- The removable half of a clamp on an underwater arm. It stops the drag of a trailing camera cable, so that none reaches the cable's plug.
- Cable: 8 mm, in a slit rubber sleeve of 11 mm outside, 36 mm long below its collar.
- Fixed half: flat at the cable's axis, with half of a 10.2 mm bore. Datum: that axis and the sleeve's collar.
- Four M3 threads, 8.5 mm to each side of the axis, at 7 and 29 mm from the collar.
- Opened by hand tools when a camera is changed.
- Always under water. 10 a year.

The clamp must grip rubber yet close to a definite stop. So the cap's flat should meet the fixed half metal to metal, and the bore alone should set the squeeze, however hard the screws are turned.

The rubber sets the bore's size. The sleeve has 41 mm² of it, its 2.5 mm slit already taken off, and rubber hardly compresses. With both bores at 10.2 mm, the sleeve's wall would have to go from 1.5 to 1.1 mm, which leaves 31 mm² round the cable: the halves would stay apart, or the cable be crushed toward 7.2 mm. So the cap's bore is 10.8 mm, and the fixed half's designer is asked to open that half's bore from 10.2 to 10.8 mm too. Together they leave 41 mm² and a wall of 1.4 mm; with the cap's alone opened there would be 36 mm², and the clamp still wouldn't close. The squeeze is then only 0.1 mm, which a cable 0.2 mm too thin would undo. So cable and sleeve must be measured before the bores are cut, and the cable pulled in the first clamp to see that it holds.

The cap is 36 mm long, which grips the whole sleeve and lets the collar rest on its end. At 24 mm wide it leaves 1.8 mm outside the 3.4 mm holes; between hole and bore there is 1.4 mm. It is 8 mm thick, with 2.6 mm behind the bore.

It is milled from 6061, standing on end, so that outline and half bore come from one set-up. The holes are drilled in a jig. Screw heads stay on the surface, where a key finds them easily.

The part in OpenSCAD (millimetres):

```openscad
// Clip cap. The cable's axis runs along z at x = 0, y = -22; the sleeve's collar rests on the end at z = 6.

$fn = 96;
eps = 0.01;

CLEARANCE = 3.4;  // M3
CLIP_OUT = 22;
CLIP_WIDTH = 24;
CLIP_BOTTOM = -30;
CLIP_TOP = 6;
CLIP_BORE = 10.8;  // the fixed half needs the same, to leave room for all of the sleeve's rubber round the cable
CLIP_CAP = 8;
CLIP_CAP_SCREWS = [for (side = [-1, 1], z = [CLIP_BOTTOM + 7, CLIP_TOP - 7]) [side * 8.5, z]];
CLIP_ROUND = 1;

// A hole from the mouth at z = 0 down to -depth.
module plain_hole(d, depth) {
    translate([0, 0, -depth - eps])
        cylinder(d = d, h = depth + 2 * eps);
}

// From the cable's axis to y = back, with half of the bore.
module clip_half(back) {
    difference() {
        hull() {
            translate([-CLIP_WIDTH / 2, -CLIP_OUT - 1])
                square([CLIP_WIDTH, 1]);
            for (side = [-1, 1])
                translate([side * (CLIP_WIDTH / 2 - CLIP_ROUND), back + CLIP_ROUND])
                    circle(r = CLIP_ROUND);
        }
        translate([0, -CLIP_OUT])
            circle(d = CLIP_BORE);
    }
}

difference() {
    translate([0, 0, CLIP_BOTTOM])
        linear_extrude(height = CLIP_TOP - CLIP_BOTTOM)
            clip_half(-CLIP_OUT - CLIP_CAP);
    for (p = CLIP_CAP_SCREWS)
        translate([p[0], -CLIP_OUT - CLIP_CAP, p[1]])
            rotate([90, 0, 0])
                plain_hole(CLEARANCE, CLIP_CAP);
}
```
